One cross shaft drives both lifting belts of a tote robot, so that its carriage rises level. Positions are from the shaft's middle.

- A hollow gearbox, 30 mm bore with an 8 mm keyway, sits on it from -282 to -172.
- Two self-aligning bearings, 25 x 52 x 18, have their inner faces at ±304. One locates the shaft, the other floats.
- Belt pulleys, 25 mm bore with an 8 mm keyway and 32 mm wide, are centred at ±348. A 10 mm ring spaces each from its bearing. They must be held endways.
- Pulley pitch diameter is 76.4 mm.
- Lifting force is 1,830 N in steady work and 5,400 N at peak, half on each belt.
- The shaft is pushed in from the side, through the gearbox.
- The belts should stay within 0.5 mm of each other.
- 200 a year.

The gearbox's bore gives 30 mm for the middle, and the bearings give 25 mm for the ends. The steps at ±304 are the bearings' shoulders. Nothing is larger than 30 mm, so the shaft slides through the gearbox.

C45 is turned at both ends, its key seats are milled and its seats ground. The bearing seats are 25.01 mm for a light press; the pulley seats are 24.98 mm, so that bearing and pulley slide on. A wheel cannot grind a sharp inner corner at ±304, and a crack could start there. Each corner therefore has a radius of 0.6 mm, which clears the bearing's own 1 mm corner.

At peak each belt takes 2,700 N x 38.2 mm = 103 N m. The far pulley is 575 mm from the gearbox's middle and the near one 121 mm. The difference in twist shifts one belt about 0.3 mm against the other. Bending at the bearing, before the belt's pretension is added, is 2,700 x 35 / 1,534 mm³ = 62 MPa.

The shaft ends 1 mm inside each pulley's face, so a washer on an M8 screw in the shaft's end clamps pulley, ring and bearing against the shoulder.

The model, in build123d:

```python
"""Lift shaft."""

from math import acos, sin, tan
from build123d import *

PITCH = {2: 0.4, 3: 0.5, 4: 0.7, 5: 0.8, 6: 1, 8: 1.25, 10: 1.5, 16: 2, 22: 1.5}
KEYS = {14: (5, 5, 3), 15: (5, 5, 3), 18: (6, 6, 3.5), 22: (6, 6, 3.5), 25: (8, 7, 4), 30: (8, 7, 4)}  # DIN 6885 by shaft: width, height, depth in the shaft
B2205 = (25, 52, 18, 33.6)
END_THREAD = 2.5  # depth of the thread in a shaft's end, in diameters
LEAD_IN, TIGHT = 0.5, 0.02  # chamfer at seats; play of the pulleys' seats, half of which is the bearing seats' interference
WEB_X = 294
SHAFT_D, SHAFT_SHOULDER, SHAFT_END = 30, 304, 363
SHOULDER_R = 0.6  # inner corner at each bearing's shoulder; clears the bearing's own corner of 1
BELT_X = 348
TORQUE_ARM_T = 8
TORQUE_BUSH = (25, 16)
LIFT_BOX_X = TORQUE_ARM_T / 2 + TORQUE_BUSH[1] / 2 - WEB_X
LIFT_BOX_L = 110
LIFT_KEYS = [(SHAFT_D, 50, LIFT_BOX_X + LIFT_BOX_L / 2), (B2205[0], 28, 1 - BELT_X), (B2205[0], 28, BELT_X - 1)]  # shaft, length, place


def outline(corners, plane=Plane.XY):
    """A face through corners (u, v) or (u, v, radius)."""
    if sum(a[0] * b[1] - a[1] * b[0] for a, b in zip(corners, corners[1:] + corners[:1])) < 0:
        corners = corners[::-1]
    points, runs = [Vector(c[0], c[1]) for c in corners], []
    for k, (corner, p) in enumerate(zip(corners, points)):
        radius = corner[2] if len(corner) > 2 else 0
        a, b = (points[k - 1] - p).normalized(), (points[(k + 1) % len(points)] - p).normalized()
        half = acos(max(-1, a.dot(b))) / 2
        runs.append([p + a * (radius / tan(half)), p + (a + b).normalized() * (radius / sin(half) - radius), p + b * (radius / tan(half))] if radius else [p])
    edges = []
    for run, following in zip(runs, runs[1:] + runs[:1]):
        if len(run) == 3:
            edges.append(Edge.make_three_point_arc(*run))
        if (run[-1] - following[0]).length > 1e-6:
            edges.append(Edge.make_line(run[-1], following[0]))
    return plane * Face(Wire(edges))


def rect(u0, u1, v0, v1, radius=0, plane=Plane.XY):
    return outline([(u0, v0, radius), (u1, v0, radius), (u1, v1, radius), (u0, v1, radius)], plane)


def slot(u, v, length, width, plane=Plane.XY):
    """A round-ended slot along v."""
    return rect(u - width / 2, u + width / 2, v - length / 2, v + length / 2, width / 2, plane)


def spin(profile, mode=Mode.ADD, at=Location()):
    """Revolves (diameter, z) corners about z."""
    revolve(at * outline([(d / 2, z, *r) for d, z, *r in profile], Plane.XZ), Axis.Z.located(at), mode=mode)


def steps(*rows, bore=0):
    """The profile of a stepped shaft from rows (diameter, from, to)."""
    return [(bore, rows[0][1]), *[p for d, z0, z1 in rows for p in ((d, z0), (d, z1))], (bore, rows[-1][2])]


def holes(plane, points, d, depth=None):
    with Locations(*[plane.location * Pos(*p) for p in points]):
        Cylinder(d / 2, depth or 6000, align=(Align.CENTER, Align.CENTER, Align.MAX if depth else Align.CENTER), mode=Mode.SUBTRACT)


def blind_taps(plane, points, m, depth):
    holes(plane, points, m, depth)
    holes(plane, points, round(m - PITCH[m] + 0.01, 1), depth + 2 * PITCH[m])


def key_seat(shaft, length, z):
    width, height, depth = KEYS[shaft]
    extrude(slot(0, z, length, width, Plane.YZ.offset(shaft / 2 - depth)), height, mode=Mode.SUBTRACT)


def below(z):
    """The plane at height z seen from below, for features that go up; its v is -y."""
    return Plane((0, 0, z), x_dir=(1, 0, 0), z_dir=(0, 0, -1))


def flipped(points):
    return [(u, -v, *r) for u, v, *r in points]


def shaft_seats(bearing, shoulder, end):
    """The ground seats at a shaft's end as (diameter, from, to): k5 for the bearing, a sliding fit for the pulley."""
    step = shoulder + bearing[2] - LEAD_IN
    return [(bearing[0] + TIGHT / 2, shoulder, step), (bearing[0] - TIGHT, step, end - LEAD_IN)]


d = SHAFT_D
bearing = B2205
shoulder = SHAFT_SHOULDER
end = SHAFT_END
keys = LIFT_KEYS
m = 8

with BuildPart() as shaft:
    corner, *seats = steps(*shaft_seats(bearing, shoulder, end))[1:-1]
    half = [(d, shoulder), (*corner, SHOULDER_R), *seats, (bearing[0] - 2 * LEAD_IN, end), (0, end)]
    spin(half + flipped(half)[::-1])
    for key in keys:
        key_seat(*key)
    for plane in (Plane.XY.offset(end), below(-end)):
        blind_taps(plane, [(0, 0)], m, END_THREAD * m)

result = shaft.part
```
